A steel channel runs across a robot under the middle of the pallet and holds a row of rollers. Each end of it needs a piece that closes it and gives the robot's side wall something to screw to.

Heights are from the channel's underside. The channel is 151 mm wide outside and 145 inside, with a 3 mm floor. Its two upright flanges hold the rollers' 144 mm axles. The flanges must stay free to be drawn in by the axle screws until that 1 mm of play is gone.

The side wall is 1.9 mm sheet, about 7 kg, and lies flat against your part. It has holes for M4 screws at height 102, in the middle and 53 mm to each side, and its top edge is at 124. The channel's length can be cut to suit. No pallet load arrives here. 500 a year.

The obvious way to close a channel is to weld a plate to all three sides, but that would lock the flanges apart and leave the axles loose. So this plate is only 130 mm wide. It stands 7.5 mm clear of each flange and is welded to the channel's floor alone.

It is a flat rectangle, 123 mm high, laser-cut from 4.8 mm S235. The height stops 1 mm under the wall's top edge, so nothing shows above it. The thickness gives an M4 thread almost seven turns, enough for a wall that only has to stay in place.

Three holes, 21 mm below the top edge and 53 mm apart, are drilled and tapped in a jig to match the wall. With no bend and no second side, it can be welded on either way round.

The model, in build123d:

```python
"""Rail end. It is welded to the roller rail's floor only, so that the flanges give as the rollers' screws take up their play.

Origin in the middle of one face, with y up. The lower edge, at y = -61.5, is level with the channel's underside, so the plate lies against the end of the floor, not on top of it.
"""

from build123d import *

T5 = 4.76
RIM_Z = 704
RIM_SCREW_Z, RAIL_END_SCREW_Y = 682, (-53, 0, 53)
BEAM_Z = 580
RAIL_END_W = 130


def flat_plate(w, h, t, *holes):
    """A rectangular plate; holes: (diameter, places) each."""
    with BuildPart() as plate:
        with BuildSketch():
            Rectangle(w, h)
            for d, places in holes:
                with Locations(*places):
                    Circle(d / 2, mode=Mode.SUBTRACT)
        extrude(amount=t)
    return plate.part


ROLLER_RAIL_H = RIM_Z - 1 - BEAM_Z

result = flat_plate(RAIL_END_W, ROLLER_RAIL_H, T5, (4, [(y, RIM_SCREW_Z - BEAM_Z - ROLLER_RAIL_H / 2) for y in RAIL_END_SCREW_Y]))
```
